The stopping point of each terminal in a crimping applicator is set by hand, by moving a small holder along a lever. This part moves it and is turned with the fingers.

Distances are along the screw's axis from the front wall of a pocket in the lever.
- The axis lies 4.5 mm out from the lever's side face.
- The pocket is 3.1 mm wide along the axis, 12 mm across and 2 mm deep in that face. It must hold the part endwise in both directions.
- The holder has an M4 through thread, 12 mm long, ending 13 mm ahead of the pocket. It moves 3 mm each way.
- The lever's rear edge is 7 mm behind the datum. A ledge runs 7 mm above the axis as far as that edge.
- Load: light; a clamp screw locks the holder once it is set.
- Make 600 a year.

Everything lies on one axis, so the part is turned in one piece from C45 and blackened.

A collar 12 mm across and 3 mm thick reaches 1.5 mm into the lever's pocket. With 0.1 mm of endplay it holds the screw both ways, with no extra clip or bracket, and it passes 1 mm below the ledge.

Ahead of the collar the M4 shank is 22 mm long. With the holder at its forward end, 6 mm of thread is still engaged; at its rear end the tip is flush with the holder and does not stick out. One turn moves the pawl 0.7 mm.

A knob as large as the collar would foul the lever's side, because its 6 mm radius exceeds the 4.5 mm available. The knob therefore starts just beyond the lever's rear edge. A neck 8 mm across joins the two and clears the side face by 0.5 mm. The knob is knurled for the fingers, 12 mm across and 8.5 mm long.

The model, in build123d:

```python
"""Feed screw. z runs along its axis toward the knob; the front wall of the lever's pocket is at z = 14.95."""

from build123d import *

HOLDER_Y = (-10, 14)
ADJUST = 3
COLLAR_Y = (15, 18)
KNOB_Y = (22.5, 31)
KNOB_D = 12


def outline(*corners, mode=Mode.ADD):
    """A polygon in the open sketch; a third number rounds that corner."""
    Polygon(*[c[:2] for c in corners], align=None, mode=mode)
    for u, v, r in (c for c in corners if len(c) == 3):
        fillet(vertices().sort_by_distance((u, v, 0))[0], r)


def spun(*profile):
    """Revolves a half section (r, z) about the z axis."""
    with BuildSketch(Plane.XZ) as section:
        outline(*profile)
    revolve(section.sketch, Axis.Z)


FEED_TIP = HOLDER_Y[0] + ADJUST

(c0, c1), (k0, k1), r = COLLAR_Y, KNOB_Y, KNOB_D / 2
with BuildPart() as p:  # the knob's knurl is drawn plain
    spun((0, FEED_TIP), (1.5, FEED_TIP), (2, FEED_TIP + 0.5), (2, c0), (r, c0), (r, c1), (4, c1), (4, k0), (r, k0),
         (r, k1 - 0.5), (r - 0.5, k1), (0, k1))

result = p.part
```
